- Covers the air-pressure sensor by which a small quadcopter holds its height. Gusts inside the hull must not reach the sensor directly, but slow pressure changes must.
- The sensor sits on the top face of the lower circuit board, on the centre line, 6.4 mm ahead of the hull's middle, from which all places here are measured. The board's front edge is 10.9 mm ahead of it.
- A second board lies 3.0 mm above that face. It rests on a connector 5.6 mm behind the middle and is pressed down by two studs 2.2 mm ahead of it, so its front needs a soft support here.
- Free area round the sensor: 7 x 7 mm.
- Fitted by hand before the hull is closed; no loose parts allowed.
- Quantity: 200,000 a year.

Open-cell foam does both jobs: it slows a gust, yet passes the slow change that tells height. It also gives the upper board its soft support.

I make the block 4 mm thick for the 3 mm gap. Closing the hull squeezes it by 1 mm, a quarter of its height, so it keeps contact with both boards. At 5 x 5 mm it leaves 1 mm free on each side for hand placing.

The piece is cut from sheet on a steel-rule die, with corners rounded to 0.8 mm. Adhesive holds it by the rim only, because glue across the middle would close the sensor's port.

The part in CadQuery (millimetres):

```python
"""Barometer foam. It stands on z = 0, the lower board's top face; the origin is under its own centre, 6.4 mm ahead of the hull's middle."""

import cadquery as cq

FOAM_W = 5
FOAM_T = 4
CUT_CORNER = 0.8  # radius of the die-cut corners
width = FOAM_W
length = FOAM_W
thickness = FOAM_T

result = (
    cq.Workplane("XY")
    .box(width, length, thickness, centered=(True, True, False))
    .edges("|Z")
    .fillet(CUT_CORNER)
)
```
